When our submersible's hull tube is pulled off, the electronics tray is left sticking out from the rear cap like a shelf. Two M4 rods hold it together, and each needs a stay around it between the tray's end discs. The stays take the clamp of the rod's nut and keep the tray from drooping.

The discs' inner faces are 221.5 mm apart. The rods lie 44.5 mm to each side of the hull's axis. The hull's bore is 100 mm, and the tray's deck reaches 40 mm from the axis at the same height. The loaded tray weighs 0.8 kg, with its centre about 145 mm from the disc at the rear cap, since the battery and the camera sit towards the far end. Dry air inside, 1,000 stays a year.

As a cantilever the tray puts 8 N x 145 mm = 1,160 N mm on two stays, so 580 N mm on each. An aluminium tube, 8 mm outside and 4.4 mm inside, has a section modulus of 46 mm³ and sees about 13 MPa. The nut's clamp keeps its ends shut against the discs.

The deck's edge is 4.5 mm from the rod's axis, so anything over 9 mm would touch it. At 8 mm there is 0.5 mm to the deck and 1.5 mm to the hull's bore. The 4.4 mm bore slides over the M4 rod with little slack.

The length is the full 221.5 mm, because the stay itself sets the discs' distance. Square sawn ends are all it needs, and in the dry hull the metal stays bare.

The part in CadQuery (millimetres):

```python
"""Tray stay."""

import cadquery as cq

SHEET = 3
BULKHEAD_X = 133.5
HULL_END = BULKHEAD_X + SHEET
SPIGOT_L = 18
DISC_T = 4
BOW_DISC_X, STERN_DISC_X = -111, HULL_END - SPIGOT_L - DISC_T
STAY_D, STAY_BORE, STAY_L = 8, 4.4, STERN_DISC_X - BOW_DISC_X - DISC_T  # tubes on the rods take the nuts' clamp, and carry the tray when the hull is open

result = cq.Workplane("XY").circle(STAY_D / 2).circle(STAY_BORE / 2).extrude(STAY_L)
```
